This is the airscrew for a toy plane that runs on sunlight. In one build it pulls the plane round a pivot, so thrust matters; in another it only spins.

- **Mount:** a plastic spigot 3.3 mm in diameter and 5 mm long, full size over its first 1.6 mm, then 3.1 mm. It rises from a shoulder 5 mm across. The gearbox's nose is 3.5 mm behind that shoulder.
- **Room:** the top of the plane's stand is 36 mm below the shaft. In front there is no limit.
- **Drive:** 0.19 mN·m stalled and about 3,000 rpm free. The shaft turns clockwise or anticlockwise, depending on how the wires are connected.

The child pushes it on and pulls it off by hand at each rebuild, and 20 N is plenty. Fingers will touch it while it turns. Make 300,000 a year.

With 36 mm down to the stand, a radius of 27 mm leaves 9 mm clear. Two blades are enough for this torque. Their pitch falls from about 33° at the spinner to 22° near the tip, because the outer part moves faster through the air. The blades are about 1 mm thick and run out to rounded tips.

The spinner is 8.4 mm across and 6.5 mm long, with a blunt nose. Solid, it would sink and could not give. It is therefore cored out from the back round a 5 mm boss. The boss has a 3.2 mm bore and two slits, so it springs open by 0.1 mm on the spigot and grips again after each rebuild. I estimate 19 N to pull it off, to be tested.

The dome is flat and lies close over the bore. It is 1.2 mm thick at the tip (6.5 − 5.3) and at most about 1.5 mm where it meets the boss, against walls of 0.9 mm, so at worst a faint sink mark shows there. A spinner 2 mm longer would be solid for 3.2 mm ahead of the bore, and would sink. Deepening its bore would still leave a ring 2.3 mm thick round it.

ABS, injection moulded: the blades do not overlap along the axis, so two mould halves suffice, parted along each blade.

CAD program (FreeCAD, mm):

```python
"""Propeller."""

import math
import FreeCAD as App
import Part
from FreeCAD import Vector

SPLIT_TIGHT, SPLIT = 0.1, 0.7  # push fits are slit, and spring open by this much on the diameter; the slit's width
DRAFT = 0.7
LEAD_IN = 0.3
BAR = 3.3
SPIGOT_L = 5
PROP_R, SPINNER_D, SPINNER_L, PROP_T, PROP_Z = 27, 8.4, 6.5, 1.0, 2.6  # the spinner ends close over its bore, so that its nose is thin and hardly sinks
PROP_ROWS = [(1, 34), (9, 32), (18, 27), (PROP_R + 1, 22)]
SIDES = (-1, 1)
ORIGIN, AXIS_Z = Vector(0, 0, 0), Vector(0, 0, 1)


def patch(x0, x1, y0, y1, z=0):
    """A level rectangle, by its edges."""
    corners = [(x0, y0), (x1, y0), (x1, y1), (x0, y1), (x0, y0)]
    return Part.makePolygon([Vector(x, y, z) for x, y in corners])


def turned(*corners):
    """A solid of revolution about Z, from the (radius, z) corners of its profile."""
    points = [Vector(x, 0, z) for x, z in corners]
    return Part.Face(Part.makePolygon(points + points[:1])).revolve(ORIGIN, AXIS_Z, 360)


def socket(diameter, depth, lead=LEAD_IN):
    """A round socket with its lead-in, running up from its mouth at the origin."""
    r = diameter / 2
    return turned((0, 0), (r + LEAD_IN * 0.7, 0), (r, lead), (r, depth), (0, depth))


def split_socket(pin, depth, split, reach):
    """A push-fit socket that springs round its pin: its boss is slit along y, as deep as split and out to the radius reach."""
    inset = split * math.tan(math.radians(DRAFT))
    half = SPLIT / 2
    slit = Part.makeLoft([
        patch(-half, half, -reach, reach),
        patch(-half + inset, half - inset, -reach + inset, reach - inset, split),
    ], True, True)
    return socket(pin - SPLIT_TIGHT, depth).fuse(slit)


def vane(rows, z, above, below, reach=13):
    """A twisted sheet along x through the height z, pitched as the rows say; its faces lie above and below its middle."""
    sections = []
    for r, pitch in rows:
        rise = -reach * math.tan(math.radians(pitch))
        points = [
            Vector(r, -reach, z + above - rise),
            Vector(r, reach, z + above + rise),
            Vector(r, reach, z - below + rise),
            Vector(r, -reach, z - below - rise),
        ]
        sections.append(Part.makePolygon(points + points[:1]))
    return Part.makeLoft(sections, True, False, False, 8)


r = SPINNER_D / 2

# blade
edges = []
for side in SIDES:
    points = [(2, side * 1.3), (7, side * 2.6), (15, side * 3.7), (23, side * 2.5), (PROP_R, 0)]
    spline = Part.BSplineCurve()
    spline.interpolate(
        Points=[Vector(x, y, -12) for x, y in points],
        InitialTangent=Vector(1, side * 0.3, 0),
        FinalTangent=Vector(0, -side, 0),
    )
    edges.append(spline.toShape())
edges.append(Part.makeLine(Vector(2, 1.3, -12), Vector(2, -1.3, -12)))
plan = Part.Face(Part.Wire(edges))
blade = plan.extrude(Vector(0, 0, 24)).common(vane(PROP_ROWS, PROP_Z, PROP_T / 2 + 0.05, PROP_T / 2 + 0.05, 6))

# spinner
nose = Part.BezierCurve()
nose.setPoles([
    Vector(r - 0.03, 0, 2 * PROP_Z - 0.9),
    Vector(r - 0.07, 0, SPINNER_L - 1.8),
    Vector(0.45 * r, 0, SPINNER_L),
    Vector(0, 0, SPINNER_L),
])
sides = Part.makePolygon([
    Vector(0, 0, SPINNER_L),
    Vector(0, 0, 0),
    Vector(r - 0.3, 0, 0),
    Vector(r - 0.04, 0, 0.3),
    Vector(r, 0, PROP_Z),
    Vector(r - 0.03, 0, 2 * PROP_Z - 0.9),
])
spinner = Part.Face(Part.Wire([nose.toShape()] + sides.Edges)).revolve(ORIGIN, AXIS_Z, 360)

propeller = spinner.fuse(blade).fuse(blade.rotated(ORIGIN, AXIS_Z, 180)).removeSplitter()

# the spinner is cored out round its socket, which then can spring
boss, cored = BAR / 2 + 0.85, SPIGOT_L - 0.8
propeller = propeller.cut(turned((boss, 0), (r - 0.9, 0), (r - 0.98, cored), (boss + 0.08, cored)))
propeller = propeller.cut(split_socket(BAR, SPIGOT_L + 0.3, cored, boss + 0.3))

result = propeller.removeSplitter()
Part.show(result)
```
